This block fixes a small pneumatic slide to its machine and holds the three rods on which the carriage travels. From the machine's face and the midpoint between the two guide rods, with y to the rear, the 8 mm h6 guide rods stand at x ±17.25, 97 mm long with their tops at 98 mm. The 6 mm piston rod stands at y −2, its foot 8.5 mm up, with flats 5 mm apart facing front and rear and an M3 thread for a 12 mm screw. The machine offers M4 screws at x ±15, y −28.5 and 9.5, and 4 mm dowels at x ±15, y −17.5. The carriage comes down to 13 mm. A 100 N sideways knock may strike 166 mm up, the piston rod pulls with 138 N, and a hose clip needs two M3 threads 7 mm apart in front. We need 500 a year.

The block has to hold two rods upright against a knock high above it, in less than 13 mm of height. I mill it from 6061-T6 bar, 11.5 mm thick, which leaves 1.5 mm under the carriage. The guide rods are pressed into 7.97 mm H6 seats, 10.5 mm deep, down to a ledge that sets their height. A 5 mm hole through each ledge lets a drift push the rod out again. Outside each rod 5 mm of metal remains.

The piston rod's foot stands in a slot 5.2 mm wide and 3 mm deep, so its flats stop it turning while its screw is tightened. That screw's head is sunk 3.2 mm into the underside, clear of the machine's face, and 5.3 mm of metal is left for it to clamp. The M4 threads run right through, and the hose clip's threads are in the front face. The block is black anodised.

CAD program (build123d, mm):

```python
"""Base block.

z = 0 is the machine's face. The midpoint between the guide rods is at x = 0, y = 23.5.
"""

import math
from build123d import *

BASE_H = 11.5
BODY_X, BODY_Y = 21, 11.5  # half sizes of the block's narrower front part
HOUSING_X, REAR_Y = 26.25, 38
BASE_CUT = 5
STEP_R = 2.2
EDGE, BIG_EDGE = 0.5, 1  # chamfers
M3 = 3
M4 = 4
M3_CORE = 2.5
M3_CLEAR = 3.4
CAP_BORE, CAP_SINK = 5.8, 3.2
DRILL_SPARE = 1.2


def pair(x, y):
    return [(-x, y), (x, y)]


CLIP_HOLES, CLIP_THREAD = pair(3.5, BASE_H / 2), 6  # M3, for a hose clip
MOUNT_HOLES = pair(15, -5) + pair(15, 33)  # M4, to the machine
MOUNT_DOWELS, MOUNT_DOWEL_D = pair(15, 6), 4  # H7
BREAK = 0.3  # chamfer round the mouths of the rod seats and the foot slot
GUIDE_Y = 23.5
SLIDE_Y, GUIDE_X = 21.5, 17.25  # the piston rod stands 2 mm in front of the guide rods' line
GUIDE_RODS = pair(GUIDE_X, GUIDE_Y)
ROD_SEAT, ROD_SEAT_D, ROD_DRIFT_D = 10.5, 7.97, 5  # the guide rods are pressed down to a ledge
FOOT_SLOT_W, FOOT_SLOT_L, FOOT_SLOT_H = 5.2, 9, 3


def outline(corners):
    """A sketch through (x, y) or (x, y, radius) corners."""
    with BuildSketch(mode=Mode.PRIVATE) as sketch:
        Polygon(*[c[:2] for c in corners], align=None)
        for x, y, radius in (c for c in corners if len(c) == 3):
            fillet(sketch.vertices().sort_by_distance((x, y, 0))[0], radius)
    return sketch.sketch


def both_sides(half):
    """The whole outline, anticlockwise, from its half at +x."""
    return half + [(-c[0], *c[1:]) for c in reversed(half)]


def section(points):
    """Half the section of a round piece about z, through (diameter, z) or (diameter, z, radius) points."""
    return Plane.XZ * outline([(d / 2, *rest) for d, *rest in points])


def blind_holes(plane, places, d, thread, core):
    """Tapped holes, d across to the thread's depth and drilled on at the core size, into a plane."""
    point = core / 2 * math.tan(math.radians(20))
    deep = thread + DRILL_SPARE
    with BuildPart(mode=Mode.PRIVATE) as hole:
        revolve(section([(0, 0), (0, -deep - point), (core, -deep), (core, -thread), (d, -thread), (d, 0)]), Axis.Z)
    return [plane * Pos(*place) * hole.part for place in places]


def front_at(y):
    """The plane of a face that looks toward -y; its coordinates are x and z."""
    return Plane((0, y, 0), x_dir=(1, 0, 0), z_dir=(0, -1, 0))


UNDERSIDE = Plane((0, 0, 0), x_dir=(-1, 0, 0), z_dir=(0, 0, -1))  # its coordinates are -x and y
NOSE = [(BODY_X - EDGE, -BODY_Y), (BODY_X, EDGE - BODY_Y)]
SHOULDER = [(HOUSING_X - BIG_EDGE, BODY_Y), (HOUSING_X, BODY_Y + BIG_EDGE)]
STEP = [(BODY_X, BODY_Y, STEP_R)]
BASE_PLAN = both_sides(NOSE + STEP + SHOULDER + [(HOUSING_X, REAR_Y - BASE_CUT), (HOUSING_X - BASE_CUT, REAR_Y)])


def foot_slot():
    with BuildSketch(mode=Mode.PRIVATE) as slot:
        with Locations((0, SLIDE_Y)):
            SlotOverall(FOOT_SLOT_L, FOOT_SLOT_W)
    return slot.sketch


top = Plane.XY.offset(BASE_H)
with BuildPart() as base:
    extrude(outline(BASE_PLAN), BASE_H)
    chamfer(base.edges().group_by(Axis.Z)[-1], EDGE)
    extrude(top * foot_slot(), -FOOT_SLOT_H, mode=Mode.SUBTRACT)
    with Locations(top):
        with Locations(*GUIDE_RODS):
            CounterBoreHole(ROD_DRIFT_D / 2, ROD_SEAT_D / 2, ROD_SEAT)
    chamfer([e for wire in base.faces().sort_by(Axis.Z)[-1].inner_wires() for e in wire.edges()], BREAK)
    with Locations(top):
        with Locations(*MOUNT_HOLES):
            Hole(M4 / 2)
        with Locations(*MOUNT_DOWELS):
            Hole(MOUNT_DOWEL_D / 2)
    with Locations(UNDERSIDE):
        with Locations((0, SLIDE_Y)):
            CounterBoreHole(M3_CLEAR / 2, CAP_BORE / 2, CAP_SINK)
    add(blind_holes(front_at(-BODY_Y), CLIP_HOLES, M3, CLIP_THREAD, M3_CORE), mode=Mode.SUBTRACT)

result = base.part
```
